Twelve coils, one on each tooth, sit on an 80 mm stack of these sheets in a ten-pole servo motor that turns at 3,000 rpm, and 228,000 sheets are needed a year. Round the common axis, the stack must hold tight in an aluminium bore of 92.982 to 93.004 mm that heating opens by 0.28 mm and that is wetted with retaining compound for 175 C, and a 52.6 mm rotor turns inside it with 0.7 mm of air, its magnets giving about 0.9 T in the gap. The coils are wound by a needle 2 mm wide, which needs 0.2 mm of air on each side between film linings that reach 0.3 mm past the tooth tips; end insulators locate by 1.8 mm pegs at radius 42.5 mm on the tooth centrelines, and fixtures must be able to find the stack's angle.

Ten poles at 3,000 rpm make the flux alternate at 250 Hz. Eddy loss grows with the square of thickness, so 0.35 mm sheet has about half that of 0.5 mm. The quantity pays for a progressive die, and varnish on the strip bonds the stack.

A whole ring keeps the bore round and has no joints in the flux path; the price is winding through the slot mouths. These are 3 mm wide, which leaves the needle its 2.4 mm lane between the linings.

Each tooth gathers 14.1 mm of the bore. At 0.9 T that puts 1.7 T into its 7.5 mm width, near the steel's useful limit, and the 3.9 mm yoke behind a slot carries half of it at much the same level.

The rim starts at 93.08 mm and may grow to 93.18 mm as the die wears, which at 20 C is 0.076 to 0.198 mm more than the bore. Aluminium outgrows steel by about 0.001 mm per degree on this diameter, so with both equally warm the smallest grip is gone at about 90 C; from there the retaining compound holds the stack, and it must not be left out. Peg holes are 2 mm, and a 4 mm notch in the rim gives the angle.

CAD program (build123d, mm):

```python
"""Stator lamination."""

from math import cos, radians, sin, tan
from build123d import *

SLOTS = 12
SHEET = 0.35
STATOR_D, STATOR_BORE, SHRINK = 93, 54, 0.1
TOOTH_W, SHOE_X, YOKE_X, SLOT_MOUTH, SLOT_CORNER = 7.5, 28.2, 41.2, 3, 0.5
PEG_R = 42.5
PEG_HOLE = 2
NOTCH_W, NOTCH_FLOOR, NOTCH_CORNER = 4, 45, 0.3
HALF_SLOT = 180 / SLOTS


def polar(r, angle):
    return r * cos(radians(angle)), r * sin(radians(angle))


def turned(point, angle):
    (x, y), (c, s) = point, polar(1, angle)
    return x * c - y * s, x * s + y * c


def slot_wall(mouth):
    """One slot about +x, from the back of one tooth's shoe round to the next, open by mouth between them."""
    lip_y = SHOE_X * tan(radians(HALF_SLOT)) - mouth / 2 / cos(radians(HALF_SLOT))
    half = [turned(p, -HALF_SLOT) for p in ((SHOE_X, lip_y), (SHOE_X, TOOTH_W / 2), (YOKE_X, TOOTH_W / 2))]
    return [*half, (YOKE_X / cos(radians(HALF_SLOT)), 0), *((x, -y) for x, y in reversed(half))]


def slot_outline():
    """The slot with its mouth, which runs on into the bore."""
    return [(STATOR_BORE / 2 - 1, -SLOT_MOUTH / 2), *slot_wall(SLOT_MOUTH), (STATOR_BORE / 2 - 1, SLOT_MOUTH / 2)]


def notch_outline():
    """The notch in the stator's rim that keys it in the stacking, winding and shrinking fixtures."""
    return [(side * NOTCH_W / 2, y) for side, y in ((-1, NOTCH_FLOOR), (1, NOTCH_FLOOR), (1, STATOR_D / 2 + 0.5), (-1, STATOR_D / 2 + 0.5))]


# One ring, wound by needle through the slots' mouths
with BuildSketch() as slot:
    with BuildLine():
        FilletPolyline(*slot_outline(), radius=SLOT_CORNER, close=True)
    make_face()
with BuildPart() as lamination:
    with BuildSketch():
        Circle((STATOR_D + SHRINK) / 2)
        Circle(STATOR_BORE / 2, mode=Mode.SUBTRACT)
        with PolarLocations(0, SLOTS, HALF_SLOT):
            add(slot.sketch, mode=Mode.SUBTRACT)
        with PolarLocations(PEG_R, SLOTS):
            Circle(PEG_HOLE / 2, mode=Mode.SUBTRACT)
        with BuildLine():
            FilletPolyline(*notch_outline(), radius=NOTCH_CORNER, close=True)
        make_face(mode=Mode.SUBTRACT)
    extrude(amount=SHEET)

result = lamination.part
```
